- A badge that marks the hinge of each wheel arm on a toy tank, so that a child sees where the arm turns. It carries no load beyond knocks and picking fingers.
- Four per toy: 200,000 a year.
- It lies on a flat round pad of the arm, 28 mm across, made of ABS.
- The pad has two through holes, 3.1 mm across, 9 mm apart and centred on the pad. The wall there is 2.8 mm thick.
- It must not come off in play, since it is a small part, and must go on by hand in one move.
- Dry indoor use.

A part this simple should cost almost nothing, so it is one thin ABS moulding with its relief on the front and a flat back, from a plain two-part mould.

The rim is 27.2 mm across at its foot, just inside the 28 mm pad, and slopes inward so that fingernails find no edge. It stands 2 mm high. Inside it I leave the ground open: a long hexagon, two triangles and thin cross webs make the pattern and tie it to the rim. The arm's own face shows between them, and no section is thicker than 2 mm apart from the pegs.

Two pegs, 3 mm across and 3 long, sit 4.5 mm either side of the centre, under the hexagon. They have tapered ends to find the holes, and they fix the angle as well as the place. Both pieces are ABS, so solvent cement makes a permanent joint. It goes on the pegs and, as a thin film, on the whole flat back. With only the pegs cemented, the rim would hang on its four webs, and a fingernail under it could break it off as a small part: a side web, 1.2 mm wide and 1.1 mm high, bears about 16 N mm (1.2 × 1.1² / 6 × 65 MPa), so it gives way at about 5 N, 3 mm out. With the rim's foot cemented down all round, a child can't pick it open.

CAD program (CadQuery, mm):

```python
"""Pivot cap."""

import cadquery as cq

CAP_D, CAP_PEG_X = 26, 4.5
SIDES = (1, -1)


def turned(profile, x=0):
    """A profile of (r, z), revolved about the upright axis at x."""
    return (
        cq.Workplane("XZ", origin=(x, 0, 0))
        .polyline(profile)
        .close()
        .revolve(360, (0, 0, 0), (0, 1, 0))
    )


r = CAP_D / 2
cap = turned([(r - 1.7, 0), (r + 0.6, 0), (r, 1.6), (r - 0.5, 2), (r - 1.4, 2)])

plate = (
    cq.Workplane("XY")
    .polyline([(-8.6, 0), (-5.6, -4.2), (5.6, -4.2), (8.6, 0), (5.6, 4.2), (-5.6, 4.2)])
    .close()
    .extrude(2, taper=10)
)
cap = cap.union(plate)
cap = cap.union(cq.Workplane("XY").rect(2 * (r - 1), 1.2).extrude(1.1))
cap = cap.union(cq.Workplane("XY").rect(1.2, 2 * (r - 1)).extrude(1))

for s in SIDES:
    arrow = (
        cq.Workplane("XY")
        .polyline([(-3.8, s * 5.4), (3.8, s * 5.4), (0, s * 11)])
        .close()
        .extrude(1.8, taper=8)
    )
    pocket = (
        cq.Workplane("XY", origin=(0, 0, 1.2))
        .polyline([(-1.5, s * 6.6), (1.5, s * 6.6), (0, s * 8.8)])
        .close()
        .extrude(0.6)
    )
    cap = cap.union(arrow).cut(pocket)

top = cq.Workplane("XY", origin=(0, 0, 2))
cap = cap.cut(top.slot2D(10, 2.6).extrude(-0.5))
cap = cap.cut(top.pushPoints([(s * 3.6, 0) for s in SIDES]).circle(0.6).extrude(-1))
cap = cap.cut(top.pushPoints([(s * (r - 0.3), 0) for s in SIDES]).rect(2.6, 1).extrude(-0.6))

for s in SIDES:
    cap = cap.union(turned([(0, 0), (1.5, 0), (1.5, -2.6), (1.2, -3), (0, -3)], s * CAP_PEG_X))

result = cap
```
